This plate closes the lower end of a lifting column and passes the ball nut's force into it. Measure from the screw's axis and from the floor, with the column down.

The column is a 220 mm square tube ending at z 360. A guide plate, also welded to this piece, has its front face at y 110 and reaches past the tube on both sides. The nut is DIN 69051-5, 32 × 10: body 50 mm across, pointing up into the tube; flange 80 mm across and 14 mm thick below, with its upper face at z 347; six M8 × 25 screws from below on a 65 mm circle, at 0 and ±45° on two opposite sides.

The column rests on the nut with 1.4 kN, and the drive can push with 9 kN. The nut's face must be square to the guides after all welding is done. The bearing unit below leaves room down to z 315. We make 500 a year.

Welding will pull this plate out of square, so its accurate face has to come last. I laser-cut it from 15 mm S235, weld it in, and then mill a seat 90 mm across and 2 mm deep into the underside, square to the guides. The 80 mm flange fits inside with 5 mm all round.

13 mm remain at the seat. The M8 screws pass the 14 mm flange and catch 11 mm of thread, and the six threads follow the standard's uneven pattern. The weight presses the plate onto the flange, so the screws don't carry it. A 51 mm bore clears the nut's body.

The outline is 230 × 225 mm. It stands 5 mm out from the tube at the front and both sides, as a ledge for the weld, and is flush behind, where it meets the guide plate. Two 9 mm holes on a 150 mm circle are for holding it.

CAD program (CadQuery, mm):

```python
"""Nut plate."""

import math

import cadquery as cq

CLEAR = {3: 3.4, 4: 4.5, 5: 5.5, 6: 6.6, 8: 9, 10: 11, 12: 13.5}
COLUMN = 220
COLUMN_R = 12
HEAD = 230
COLUMN_BOTTOM, NUT_PLATE_T, NUT_SEAT_D, NUT_SEAT, NUT_HOLD_PCD = 360, 15, 90, 2, 150  # the ball nut's seat is milled after welding, square to the guide blocks' seats
NUT_D = 50
NUT_PCD = 65
NUT_HOLE_ANGLES = (-45, 0, 45)  # its nut's flange is DIN 69051-5, hole pattern 1: three holes on each of two opposite sides


def circle(pcd, count, start=0.0):
    """Points on a bolt circle."""
    angles = [math.radians(start + 360 * k / count) for k in range(count)]
    return [(pcd / 2 * math.cos(a), pcd / 2 * math.sin(a)) for a in angles]


NUT_PLATE_Z = COLUMN_BOTTOM - NUT_PLATE_T


def ball_nut_screws():
    return [point for angle in NUT_HOLE_ANGLES for point in circle(NUT_PCD, 2, angle)]


def nut_plate_holding_holes():
    return circle(NUT_HOLD_PCD, 2)


plate = (
    cq.Workplane("XY", origin=(0, 0, NUT_PLATE_Z))
    .center(0, (COLUMN - HEAD) / 4)
    .rect(HEAD, (HEAD + COLUMN) / 2)
    .extrude(NUT_PLATE_T)
    .edges("|Z")
    .fillet(COLUMN_R)
)
plate = plate.faces(">Z").workplane(origin=(0, 0, COLUMN_BOTTOM)).hole(NUT_D + 1)
plate = (
    plate.faces("<Z")
    .workplane(origin=(0, 0, NUT_PLATE_Z))
    .circle(NUT_SEAT_D / 2)
    .cutBlind(-NUT_SEAT)
)
plate = (
    plate.faces(">Z")
    .workplane(origin=(0, 0, COLUMN_BOTTOM))
    .pushPoints(ball_nut_screws())
    .hole(8)
)
plate = (
    plate.faces(">Z")
    .workplane(origin=(0, 0, COLUMN_BOTTOM))
    .pushPoints(nut_plate_holding_holes())
    .hole(CLEAR[8])
)

result = plate
```
